The bolting head swivels a few degrees on a crossed roller ring. Behind the ring we need the piece that ties its fixed outer race to a square steel beam, 100 x 100 x 6, welded on from behind and centred on the axis.

Datum is the swivel axis and the ring's rear face. The ring is 200 across, with twelve M8 screws on a 176 circle coming from the front; each can reach 19 mm past the face. A stop block for the head's centring cylinders sits beside the ring on the same face. Its foot is 48 wide and 46 high, centred 136 to one side and 65 up, with two M12 threads 24 apart, side by side. Against this upright the beam is turned 15° about the axis, its top away from the block. A cylinder can push it with 1870 N, 128 ahead of the face.

Worst case is 4000 N m of bending across the axis. About 20 a year.

A flat plate does both jobs: a disc of 200 under the ring, with an ear to one side for the stop block. I cut it in one outline from S355, which welds well to the beam.

Thickness comes from the threads. At 4000 N m the most loaded of twelve screws on the 176 circle pulls with 4000 / (6 × 0.088) = 7.6 kN. At 20 thick, the plate gives each M8 screw its full 19 mm of thread. The threads go right through and lie outside the beam's corners.

The ear is 54 high, which leaves 4 mm above and below the block's foot, and 4 beyond its outer side. Two clearance holes let M12 screws in from behind. The cylinder's 240 N m pries on the block's 23 mm half height, about 5 kN a screw.

A 40 mm hole through the middle is cut with the outline. The outline is cut from 25 mm plate, because the weld pulls it out of flat and a crossed roller ring binds on an uneven seat. After welding, the whole front face is milled flat, down to the 20 mm. The screw holes are drilled after welding, so the heat can't shift them, and then it is painted, with the milled face and the threads masked.

CAD program (OpenSCAD, mm):

```openscad
// Swivel flange. The origin lies on the swivel axis, in the face that is welded to the beam; z points to the ring, whose rear face lies at z = 20. y is up, and the ear points to -x.

$fn = 96;

CLEARANCE_M12 = 13.5;  // ISO 273

SWIVEL_D = 200;
SWIVEL_FLANGE_T = 20;
SWIVEL_BORE_D = 40;
SWIVEL_BOLTS_M = 8;
SWIVEL_BOLTS_N = 12;
SWIVEL_BOLTS_PITCH_D = 176;
SLIDER_T = 46;
SLIDER_Z = 42;
SLIDER_BOLTS = [[-148, SLIDER_Z + SLIDER_T / 2], [-124, SLIDER_Z + SLIDER_T / 2]];

module oblong(u0, u1, v0, v1, r) {
    offset(r = r) offset(delta = -r)
        translate([u0, v0]) square([u1 - u0, v1 - v0]);
}

module pitch_circle(d, count) {
    for (k = [0 : count - 1])
        rotate(180 / count + 360 * k / count) translate([d / 2, 0]) children();
}

module flange() {
    linear_extrude(SWIVEL_FLANGE_T)
        difference() {
            union() {
                circle(d = SWIVEL_D, $fn = 360);
                oblong(-164, -30, SLIDER_Z - 4, SLIDER_Z + SLIDER_T + 4, r = 6);
            }
            circle(d = SWIVEL_BORE_D);
            pitch_circle(SWIVEL_BOLTS_PITCH_D, SWIVEL_BOLTS_N) circle(d = SWIVEL_BOLTS_M);
            for (p = SLIDER_BOLTS)
                translate(p) circle(d = CLEARANCE_M12);
        }
}

flange();
```
